In the tail of a 5.5 kg camera aircraft, this bulkhead keeps two thin bonded body shells in shape and supports an electronics shelf and floor. Measured from the body's axis, the shells leave a rounded section 101.5 mm wide and 98.4 mm high, whose sides begin to turn outward into the wing here. The shelf, 3 mm thick, has its underside 14 mm above the axis and ends in a tab 24 mm wide; the floor, also 3 mm, has its underside 25 mm below and runs through, 60 mm wide. A landing at 85 times gravity puts 135 N on the floor, shared with two other frames. Cooling air must pass, as must two 4.5 mm leads side by side 34.5 mm below the axis and thin leads 1 and 26 mm above it. We need 300 a year.

This is a flat piece with many openings and a modest load, so I cut it by laser from 3 mm plywood. It needs no tool, and its edge glues well to the shells.

The outline follows the shells with room for glue above and below. The sides are cut flat, 99 mm apart, so that they clear the sheet where it turns into the wing.

Shelf and floor sit in slots with 0.1 mm of play all round. Three rounded windows lighten the plate and let air and leads through: 76 x 26 mm between the two trays, 48 x 17 above the shelf and 50 x 10 below the floor. Bars of about 5 mm stay beside each slot. The lowest window is 10 mm narrower than the floor, so the floor's edges bear on solid plywood and not only on the bar.

The part in CadQuery (millimetres):

```python
"""Tail frame."""

import math
import cadquery as cq

TAIL_END = -165
NOSE_TIP = 693
FUSELAGE = [(TAIL_END, 33, 33, 33, 2, 2), (-121, 39, 38, 38, 2.1, 2.1), (-50, 47, 46, 46, 2.2, 2.3), (15, 55, 53, 53, 2.3, 2.4),
            (100, 63, 61, 61, 2.4, 2.5), (200, 69, 66, 65, 2.4, 2.6), (300, 71, 67, 66, 2.4, 2.6), (420, 70, 66, 65, 2.4, 2.6),
            (530, 66, 60, 61, 2.4, 2.7), (580, 62, 54, 54, 2.4, 2.9), (620, 56, 46, 44, 2.3, 3.1), (650, 47, 37, 36, 2.2, 3),
            (672, 35, 26, 28, 2.1, 2.6), (686, 21, 15, 18, 2, 2.2), (691, 11, 8, 10, 2, 2), (NOSE_TIP, 3, 2, 3, 2, 2)]
BODY_SKIN = {1: 0.88, -1: 1.05}
BOND = 0.15                                   # glue line
UNDER_SHELL = {side: wall + BOND for side, wall in BODY_SKIN.items()}
DRAFT = 2
PLY = 3
TAIL_FRAME_X = -12
FLOOR_Z = -25
FLOOR_HALF = 30
SHELF_Z = 14
TAB_W = 24


def between(rows, s):
    """The row at s, on curves that pass through the given rows and never overshoot them."""
    rates = [[(v - u) / (b[0] - a[0]) for u, v in zip(a, b)] for a, b in zip(rows, rows[1:])]
    slopes = [rates[0], *([2 * p * q / (p + q) if p * q > 0 else 0 for p, q in zip(a, b)] for a, b in zip(rates, rates[1:])), rates[-1]]
    k = min(max(sum(r[0] <= s for r in rows) - 1, 0), len(rows) - 2)
    h = rows[k + 1][0] - rows[k][0]
    t = (s - rows[k][0]) / h
    if not 0 <= t <= 1:
        end = k + (t > 1)
        return [v + p * (s - rows[end][0]) for v, p in zip(rows[end], slopes[end])]
    return [(1 + 2 * t) * (1 - t) ** 2 * a + t * (1 - t) ** 2 * h * p + t * t * (3 - 2 * t) * b + t * t * (t - 1) * h * q
            for a, b, p, q in zip(rows[k], rows[k + 1], slopes[k], slopes[k + 1])]


def steps(a, b, count):
    return [a + (b - a) * k / count for k in range(count + 1)]


def sin(degrees):
    return math.sin(math.radians(degrees))


def cos(degrees):
    return math.cos(math.radians(degrees))


def hull_row(x, depth=0.0):
    row, ahead = between(FUSELAGE, x), between(FUSELAGE, x + 0.1)
    return [x, *(max(row[i] - depth * math.hypot(1, (ahead[i] - row[i]) / 0.1), 1) for i in (1, 2, 3)), *row[4:]]


def hull_point(x, side, angle, depth=0.0):
    """A point of the fuselage's section; angle runs from 0 on the left to 180 on the right."""
    _, half, top, bottom, n_top, n_bottom = hull_row(x, depth)
    high, n = (top, n_top) if side > 0 else (bottom, n_bottom)
    c, s = cos(angle), abs(sin(angle))
    r = (abs(c) ** n + s ** n) ** (-1 / n)
    return (half - math.tan(math.radians(DRAFT)) * high * r * s) * r * c, side * high * r * s


def hull_arc(x, side, depth=0.0):
    return [hull_point(x, side, angle, depth) for angle in steps(0, 180, 16)]


def window(x0, x1, y0, y1):
    return cq.Workplane("XY").center((x0 + x1) / 2, (y0 + y1) / 2).rect(x1 - x0, y1 - y0).extrude(PLY)


def oblong(x0, x1, y0, y1, r):
    return window(x0, x1, y0, y1).edges("|Z").fillet(r)


def frame_blank(x):
    """A bulkhead, just inside the shells; its flat sides clear the sheet where that turns into the wing."""
    narrow = min((x, x + PLY), key=lambda at: hull_row(at)[1])
    half = round(hull_row(narrow)[1] - BODY_SKIN[-1] - 1.2, 1)
    top, bottom = (hull_arc(narrow, side, UNDER_SHELL[side]) for side in (1, -1))
    return (
        cq.Workplane("XY")
        .spline(top, parameters=list(range(len(top))))
        .lineTo(*bottom[-1])
        .spline(bottom[::-1], parameters=list(range(len(bottom))))
        .close()
        .extrude(PLY)
        .intersect(window(-half, half, -80, 80))
    )


def slot(y, z, width):
    return window(y - width / 2 - 0.1, y + width / 2 + 0.1, z - 0.1, z + PLY + 0.1)


result = (
    frame_blank(TAIL_FRAME_X)
    .cut(slot(0, SHELF_Z, TAB_W))
    .cut(slot(0, FLOOR_Z, 2 * FLOOR_HALF))
    .cut(oblong(-38, 38, FLOOR_Z + PLY + 5, SHELF_Z - 5, 8))
    .cut(oblong(-24, 24, SHELF_Z + PLY + 5, 39, 6))
    .cut(oblong(-25, 25, -40, FLOOR_Z - 5, 4))
)
```
